- Blinds a laptop's camera by hand and stays where it is put.
- Datum: the right end of its channel, measured to the left.
- Channel: 34 mm long, 10.2 mm high, 1.2 mm deep, closed by a panel 1 mm thick.
- Upper side of the channel: two notches 0.45 mm deep with 30-degree flanks, at 23.5 and 32.5 mm.
- Lens: from 2.8 to 6.8 mm.
- The panel's window runs from 0 to 17.6 mm and is 8 mm high; a fingertip works through it.
- The shut lid leaves 2 mm in front of the bezel, whose face is 0.1 mm above the panel.
- 60,000 a year.

Slider and spring are one piece in acetal, which slides well and bends often without cracking. The body is 25 x 9.8 x 0.9 mm. In a 34 mm channel that leaves 9 mm of travel: at the right it covers the lens, and at the left its end stands 2.2 mm clear of it.

A slot at the left end frees a leaf 7 mm long and 0.9 mm wide. Its bump is 0.6 mm high with 30-degree flanks and drops into a notch at each end of the travel. Body and bump are together 10.4 mm high in a channel of 10.2 mm, and the leaf pushes the body down onto the channel's lower side. Between the notches it therefore bends by 0.2 mm, which takes about 0.5 N and strains it by 0.9 percent; that still holds a slider of 0.3 g. A finger that lifts the body against the upper side bends the leaf by the bump's full 0.6 mm, which strains it by 2.7 percent.

Near the right end a ridge, 1.5 mm wide and 6 mm high, comes up through the window. It stands 0.2 mm above the bezel, enough for a fingertip and well clear of the base when the lid shuts.

CAD program (CadQuery, mm):

```python
"""Shutter. About its right end. The bump on its leaf clicks into a notch at each end of the travel."""

from math import radians, tan
import cadquery as cq

WINDOW = (17.6, 8)
SHUTTER = (25, 9.8)
BUMP = 0.6
BUMP_FLANK = 30
BUMP_AT = (1.5 - SHUTTER[0], SHUTTER[1] / 2)

long, wide = SHUTTER
run = BUMP / tan(radians(BUMP_FLANK))

leaf = cq.Workplane("XY").center(-long / 2, 0).rect(long, wide).extrude(0.9)
bump = (
    cq.Workplane("XY", origin=(*BUMP_AT, 0))
    .polyline([(-run - 0.25, 0), (run + 0.25, 0), (0.25, BUMP), (-0.25, BUMP)])
    .close()
    .extrude(0.9)
)
slot = cq.Workplane("XY", origin=(-long - 1, wide / 2 - 2, 0)).box(8, 1.1, 0.9, centered=False)
grip = (
    cq.Workplane("XY", origin=(-1.6, 0, 0.9))
    .box(1.5, WINDOW[1] - 2, 1.5, centered=(True, True, False))
    .edges("|Z")
    .fillet(0.6)
)

result = leaf.union(bump).cut(slot).union(grip)
```
